Each finger of a tomato gripper is carried by two equal links, which keep it parallel. This part joins the left finger to its links. Five are needed a year.

Datum: the front pivot's axis, at the links' underside. Forward is towards the fingertip, inward towards the fruit; all in mm.

- Second pivot: 22 back and 3 outward.
- At both pivots a brass bush hangs under the link. Its foot is 8 across and ends 4 down. An M3 screw comes through it from above.
- The finger has a tongue 11 long, 4.7 thick and 12 high that points back. Its root is 7 forward, and its middle 15.5 inward and 11.6 down. A 2.5 hole crosses it there from the inner side. A worn finger must come off with one screw.
- The opposite finger's twin comes close when the hand shuts: stay within 22 inward.
- Grip: up to 10 N, 65 forward of the front pivot.
- Juice and damp.

Pockets from two directions and five pieces a year point to printing. The block is solid PETG, printed upright so that the pivots' holes stay round.

- Each pivot has an 8.2 mm recess that seats the bush's foot, and below it a 4 mm hole for a melted-in M3 insert. Screws cut straight into plastic would work loose with every grip.
- The top lies 0.6 mm under the links, so only the bushes touch them.
- The finger's tongue slides into a slot 5 mm wide and 11.3 mm deep. At its mouth the grip bends it with 10 N x 58 mm = 0.58 N m, which the slot's walls take. One self-cutting 2.9 mm screw from the inner face crosses the tongue and only keeps it in.
- The inner face lies 20.5 mm from the pivot, inside the limit, but the head of the finger's screw is 2.4 mm high and on that face would reach 22.9 mm: 0.9 mm too far. So the screw's hole has a counterbore 6 mm wide and 1.2 mm deep, which brings the head to 21.7 mm and leaves 1.3 mm of wall under it. The body is 20 mm high, which leaves material above and below the slot.

The model, in FreeCAD:

```python
"""Left root block. Its origin lies on the front pivot's axis, 7 below the links' underside; x points forward, y outward and z up."""

import math

import FreeCAD as App
import Part
from FreeCAD import Vector

HORN_H = 2
GRIP_T = 3
GEAR_W = 3
GEAR_HUB = 2
GUIDE_OFFSET = (-22, 3)
CRANK_Z = HORN_H + GEAR_HUB + GEAR_W
PIN_FOOT = 8
FINGER_SCREW_L, PILOT_D = 13, 2.5  # a 2.9 screw that cuts its thread in the printed pieces
SCREW_SINK = (6, 1.2)  # the counterbore for its head: across, deep; it keeps the head clear of the opposite finger's block
ROOT_TOP, ROOT_H, ROOT_FRONT, ROOT_INSIDE = CRANK_Z - 0.6, 20, 7, -20.5
FINGER_Y, FINGER_SET, TENON = -21, 2.5, (11, 5, 12)  # y of a plane 0.5 inward of the finger's inner side; from that side out to the slot; the tongue's length, its slot's width, the tongue's height
Y = Vector(0, 1, 0)
Z = Vector(0, 0, 1)


def drill(point, d, depth, axis=Z):
    """A hole that goes down from the point, against the axis."""
    return Part.makeCylinder(d / 2, depth, point, axis * -1)


def outline(*points):
    """A face through (x, y) corners; the third number rounds that corner."""
    corners = [Vector(x, y, 0) for x, y, r in points]
    arcs = []
    for i, corner in enumerate(corners):
        r = points[i][2]
        back = (corners[i - 1] - corner).normalize()
        ahead = (corners[(i + 1) % len(corners)] - corner).normalize()
        half = back.getAngle(ahead) / 2
        inward = (back + ahead).normalize()
        start = corner + back * (r / math.tan(half))
        middle = corner + inward * (r / math.sin(half) - r)
        end = corner + ahead * (r / math.tan(half))
        arcs.append((start, middle, end))
    edges = []
    for i, (start, middle, end) in enumerate(arcs):
        edges.append(Part.Arc(start, middle, end).toShape())
        edges.append(Part.LineSegment(end, arcs[(i + 1) % len(arcs)][0]).toShape())
    return Part.Face(Part.Wire(edges))


FINGER_Z = ROOT_TOP - 11
TENON_Y = FINGER_SET + 0.5 + TENON[1] / 2  # the slot's middle, from FINGER_Y

gx, gy = GUIDE_OFFSET
profile = outline((gx - 6.5, gy + 6.5, 6), (gx - 6.5, gy - 6, 6), (-8, ROOT_INSIDE, 4), (ROOT_FRONT, ROOT_INSIDE, 1), (ROOT_FRONT, 6.5, 6))
root = profile.translated(Vector(0, 0, ROOT_TOP)).extrude(Vector(0, 0, -ROOT_H))
root = root.makeChamfer(0.6, [e for e in root.Edges if e.CenterOfMass.z < ROOT_TOP - ROOT_H + 0.01])

cuts = []
for x, y in ((0, 0), (gx, gy)):
    top = Vector(x, y, ROOT_TOP)
    cuts.append(drill(top, PIN_FOOT + 0.2, ROOT_TOP - GRIP_T))
    cuts.append(drill(top, 4, ROOT_TOP - GRIP_T + 6.5))

length, width, height = 2 * TENON[0] + 0.6, TENON[1], TENON[2] + 0.3
cuts.append(Part.makeBox(length, width, height, Vector(ROOT_FRONT - length / 2, FINGER_Y + TENON_Y - width / 2, FINGER_Z - height / 2)))

screw = Vector(ROOT_FRONT - TENON[0] / 2, ROOT_INSIDE, FINGER_Z)
cuts.append(drill(screw, 3.2, FINGER_Y + TENON_Y - ROOT_INSIDE, Y * -1))
cuts.append(drill(screw, PILOT_D, SCREW_SINK[1] + FINGER_SCREW_L + 1.5, Y * -1))
cuts.append(drill(screw, *SCREW_SINK, Y * -1))

for tool in cuts:
    root = root.cut(tool)

result = root.removeSplitter()
Part.show(result)
```
